- Top face of a two-key keypad on a foot pedal. A finger presses through it, two lamps show through it, and it keeps dirt out.
- Below it: a spacer with 9 mm holes over the keys, at 8.2 mm either side of the centre line, and 3 mm holes over a red and a green lamp. The overlay is bonded to it.
- A metal dome is stuck under the overlay at each key. It clicks down 0.4 mm at 2.5 N and must spring back. The air under it escapes through a 0.8 mm hole in the board below the spacer.
- Spacer outline, measured down the face from a reference line: straight edge at 1.3 mm, arc of 38 mm radius with its tip at 15.4 mm, corners of 2.7 mm radius.
- Pocket depth left for this layer: 0.1 to 0.2 mm, so that no edge stands proud for a shoe to catch.
- Dry rooms, with street grit. 20,000 a year.

Dirt gets in through holes, so there are none: the overlay is one unbroken sheet of translucent PET, and the lamps shine through it.

PET stands repeated bending better than polycarbonate film, which tends to crack. At 0.15 mm it fills the pocket to the surface and is thin enough to give 0.4 mm over a 9 mm hole without hiding the dome's click.

The keys stay flat. Embossing them would need a heated forming tool, while a flat sheet with adhesive on its back needs only a steel-rule die. The outline follows the spacer exactly, which supports the film right to its edge, and the 2.7 mm corners are less likely to lift than sharp ones.

CAD program (OpenSCAD, mm):

```openscad
// Keypad overlay. One unbroken, translucent film: it seals the keypad, and the lamps shine through it.

$fn = 96;

keypad_top = -1.3;
keypad_tip = -15.4;
keypad_r = 38;
keypad_corner = 2.7;
overlay_t = 0.15;

// The straight top edge and the arc below it, drawn in by the corner radius and grown back round
module keypad_outline() {
    offset(r = keypad_corner)
        intersection() {
            translate([0, keypad_tip + keypad_r])
                circle(r = keypad_r - keypad_corner, $fn = 720);
            translate([-keypad_r, keypad_tip])
                square([2 * keypad_r, keypad_top - keypad_corner - keypad_tip]);
        }
}

// Flat over the keys, as a steel-rule die leaves it
linear_extrude(height = overlay_t)
    keypad_outline();
```
